- Sits inside a lifter's right rail, lets a handle tube pass and links valves outside the rail to hoses inside.
- Datum: tube axis at the block's front face; x outward, y back, z up.
- Rail: smallest inside 60.1 x 33.1, corners to R2.8; floor at z = -17, inner wall at x = -30.5. Two M5 screws from below at x = ±22.5, y = 20.5.
- Tube 30. A plug of 32.8 on it stops against the back face, at y = 85.
- Front: bearing held by four M4 at x = ±24, z = ±8.
- Inner wall: vacuum pipe, bore 10, at y = 44, z = 0; O-ring 16 x 2.5; six M3 on a 32 circle.
- Back: vacuum pipe G1/8 at x = -22.7, z = 7.
- Top: three air tubes of 6.35 with O-rings at x = 23, y = 43, 52, 61. They lead to M5 fittings, 10 across, on the back.
- Also on top: three M3 screws hold the joystick valve in the rail's wall, at x = -4.5, y = 44 and 65, and at x = 17.5, y = 57. Their tips may stand through it and need room.
- 5 bar air, 80 kPa vacuum; 300 a year.

One milled block of 6061-T6 does the work of guide and manifold, with straight drillings only.

It is 59.5 x 33, to enter the smallest rail, and lies against the inner wall, where the vacuum pipe's O-ring seals on it. Chamfers of 3 there clear the R2.8 corners. The tube's bore is 30.5, which lets the tube pass with 0.5 of play; the bearing in front guides it.

Vacuum enters through a 10 mm port, raised 2.5 to meet an 8 mm passage that runs out at the back.

The air ways form a staircase. The riser nearest the back is the shallowest, at z = 10.5; the next go to 0 and -10.5. Each meets only its own passage, so no plugs are needed. The steps of 10.5 give the 10 mm fittings room side by side, and at x = 23 they clear the plug by 1.6.

Sockets of 6.5 x 5 at the top take the air tubes' O-rings. The rings are 4 x 1.5 and so 7 across, and a sharp mouth, 0.5 narrower, would cut them. Each mouth therefore has a chamfer of 0.4, to 7.3 across, with its edges rounded as the block is deburred. Outward, the block's own chamfer trims the mouth to 3.57 from its axis, which still clears the ring's 3.5.

CAD program (CadQuery, mm):

```python
"""Right guide block."""

import cadquery as cq

M3 = (3, 0.5)
M4 = (4, 0.7)
M5 = (5, 0.8)
G18 = (9.73, 0.907)
POINT = 0.3
TAP_LEAD = 2
PORT_DEPTH = {G18: 8.5}
RAIL_X = 172.5
RAIL_W = 65
RAIL_H = 38
RAIL_WALL = 2
RAIL_FRONT = -852
GUIDE_W, INSERT_H, INSERT_EDGE = 59.5, 33, 2.5
GUIDE_FACE, GUIDE_EDGE = RAIL_W / 2 - RAIL_WALL, 3  # a guide block lies against the rail's inner wall, and its chamfers there clear the whole corner
INSERT_LOW = RAIL_WALL - RAIL_H / 2  # the block lies on the rail's floor
INSERT_HIGH = INSERT_LOW + INSERT_H
BEARING_L = 25
GUIDE_L, GUIDE_BORE, GUIDE_SCREW_X, GUIDE_SCREW_Y, GUIDE_THREAD = 85, 30.5, 22.5, -806.5, 13
GUIDE_FRONT = RAIL_FRONT + BEARING_L
GUIDE_BACK = GUIDE_FRONT + GUIDE_L
VACUUM_WAY = (22.7, 7)  # passage in a guide block: inward of the tube and above it
VACUUM_WAY_D, VACUUM_WAY_L, VACUUM_PORT_Z, VACUUM_PORT_L = 8, 47, 2.5, 12.5
AIR_WAY_X, AIR_WAYS = 23, ((-766, 10.5), (-775, 0), (-784, -10.5))  # A, P and B: port along the rail, height
AIR_WAY_D, RISER_D, AIR_WAY_PAST, AIR_THREAD, TIP_ROOM = 4.2, 5, 1, 7, (5, 0.6)
PORT_SOCKET = (6.5, 5)
PORT_MOUTH = 7.3  # lets in an O-ring 7 across; the edges of its chamfer are rounded
END_SCREWS = (48, 16)
VALVE_Y = -783
PIPE_BORE = 10
FLANGE_CIRCLE = 32
FLANGE_THREAD = 7
STICK_SCREWS = ((168, -762), (168, -783), (190, -770))


def drill(places, diameter, depth):
    """Flat-ended holes at the places, along their workplane's normal."""
    return places.circle(diameter / 2).extrude(depth, combine=False)


def drilled(places, diameter, depth):
    """Blind holes that end in the drill's point."""
    tool = (
        cq.Workplane("XZ")
        .polyline([(0, 0), (diameter / 2, 0), (diameter / 2, depth), (0, depth + POINT * diameter)])
        .close()
        .revolve(360, (0, 0), (0, 1))
        .val()
    )
    return places.eachpoint(lambda loc: tool.moved(loc), True)


def countersink(places, diameter):
    """Chamfers of 45 degrees, this wide at the holes' mouths."""
    tool = cq.Solid.makeCone(diameter / 2, 0, diameter / 2)
    return places.eachpoint(lambda loc: tool.moved(loc), True)


def core_of(thread):
    return round(thread[0] - thread[1], 1)


def blind_thread(places, thread, length):
    core = drilled(places, core_of(thread), length + TAP_LEAD * thread[1])
    return core.union(drill(places, thread[0], length))


def insert_section(left, right, left_edge, right_edge):
    """Fits into a rail and lies on its floor; in (z, x). left_edge and right_edge: its chamfers."""
    low, high = INSERT_LOW, INSERT_HIGH
    return [
        (low, left + left_edge), (low + left_edge, left), (high - left_edge, left), (high, left + left_edge),
        (high, right - right_edge), (high - right_edge, right), (low + right_edge, right), (low, right - right_edge),
    ]


def make_right_guide_block():
    """Holds the tube's bearing, and is the manifold between the valves and the hoses inside the rail. Its fittings take sealant."""
    # each workplane lies on a face of the block and looks into it
    front = cq.Workplane("ZX")  # (z, x)
    back = cq.Workplane("XZ", origin=(0, GUIDE_L, 0))  # (x, z)
    bottom = cq.Workplane("XY", origin=(0, 0, INSERT_LOW))  # (x, y)
    top = cq.Workplane("YX", origin=(0, 0, INSERT_HIGH))  # (y, x)
    valve = cq.Workplane("YZ", origin=(-GUIDE_FACE, VALVE_Y - GUIDE_FRONT, 0))  # (y, z)

    section = insert_section(-GUIDE_FACE, GUIDE_W - GUIDE_FACE, GUIDE_EDGE, INSERT_EDGE)
    part = cq.Workplane("ZX").polyline(section).close().extrude(GUIDE_L)
    part = part.cut(drill(front, GUIDE_BORE, GUIDE_L))

    end_screws = front.rarray(END_SCREWS[1], END_SCREWS[0], 2, 2)
    part = part.cut(blind_thread(end_screws, M4, GUIDE_THREAD))
    guide_screws = bottom.pushPoints([(s * GUIDE_SCREW_X, GUIDE_SCREW_Y - GUIDE_FRONT) for s in (-1, 1)])
    part = part.cut(blind_thread(guide_screws, M5, GUIDE_THREAD))

    part = part.cut(drill(valve.pushPoints([(0, VACUUM_PORT_Z)]), PIPE_BORE, VACUUM_PORT_L))
    flange_screws = valve.polarArray(FLANGE_CIRCLE / 2, 0, 360, 6)
    part = part.cut(blind_thread(flange_screws, M3, FLANGE_THREAD))

    vacuum = back.pushPoints([(-VACUUM_WAY[0], VACUUM_WAY[1])])
    part = part.cut(drilled(vacuum, VACUUM_WAY_D, VACUUM_WAY_L))
    part = part.cut(blind_thread(vacuum, G18, PORT_DEPTH[G18]))

    stick_screws = top.pushPoints([(y - GUIDE_FRONT, x - RAIL_X) for x, y in STICK_SCREWS])
    part = part.cut(drill(stick_screws, *TIP_ROOM))
    for y, z in AIR_WAYS:
        riser = top.pushPoints([(y - GUIDE_FRONT, AIR_WAY_X)])
        air_way = back.pushPoints([(AIR_WAY_X, z)])
        part = part.cut(drilled(riser, RISER_D, INSERT_HIGH - z + 1))
        part = part.cut(drilled(air_way, AIR_WAY_D, GUIDE_BACK - y + AIR_WAY_PAST))
        part = part.cut(drill(air_way, M5[0], AIR_THREAD))
        part = part.cut(drill(riser, *PORT_SOCKET))
        part = part.cut(countersink(riser, PORT_MOUTH))
    return part


result = make_right_guide_block()
```
